- Stiffens an L-shaped steel bracket that carries a trailer's fender.
- Datum: the outer corner of the L; y out along the arm, z up the leg.
- Bracket: 4 mm S355, 72 wide, leg up to z = 130, arm out to y = 497, inside bend radius 8. The rib stands on its middle plane, in the inner corner.
- M12 bolt heads, 21 across corners, sit 20 to each side of that plane.
- Load: 1 kN down on the arm at y = 447, when someone steps on the fender. Twelve brackets stand leg up; the rear two hang leg down under the fender, so there the same load pushes the arm toward the rib's side. Otherwise about 15 kg, shaken for years.
- 14 per trailer at 300 trailers: 4,200 a year.

The moment is largest at the leg and almost gone at the fender, so the rib is a long wedge: 120 high at the leg, 26 at its tip, which stops 8 short of the arm's end. I cut it from 4 mm S355 like the bracket, so the welds join equal plates and the bolt heads stay clear.

A wedge this deep has idle metal in its middle. A three-cornered window with 10 mm radii takes out about 0.33 kg and leaves strips about 25 deep above and below. Near the leg the moment is 1 kN × 390 mm. Over a lever of about 100 between the strips that is 3.9 kN, or some 40 MPa in the upper one. On the two brackets that hang leg down, that strip is pressed instead of pulled. It is 25 × 4 and about 250 long beside the window, so even with hinged ends it would buckle only at about 4.4 kN, and the plate holds its ends stiffer than that.

The inner corner is clipped by 12 to pass the bracket's bend. One laser outline makes the part, and it is painted after welding.

The model, in CadQuery:

```python
"""Bracket rib."""

import cadquery as cq

LIGHT = 4
PLATE = 6
RAIL_Y = 550
WEB_OUT = RAIL_Y + PLATE / 2
FENDER_Y = 1000
BRACKET_H = 130
BRACKET_TIP = 50

BRACKET_REACH = FENDER_Y - WEB_OUT

tip, clip = BRACKET_REACH + BRACKET_TIP - 8, LIGHT + 12

side = cq.Workplane("YZ", origin=(-LIGHT / 2, 0, 0))
window = (
    side.polyline([(50, 28), (tip - 105, 28), (50, BRACKET_H - 34)])
    .close()
    .extrude(LIGHT)
    .edges("|X")
    .fillet(10)
)
rib = (
    side.polyline(
        [(clip, LIGHT), (tip, LIGHT), (tip, 30), (45, BRACKET_H - 6), (LIGHT, BRACKET_H - 6), (LIGHT, clip)]
    )
    .close()
    .extrude(LIGHT)
    .cut(window)
)

result = rib
```
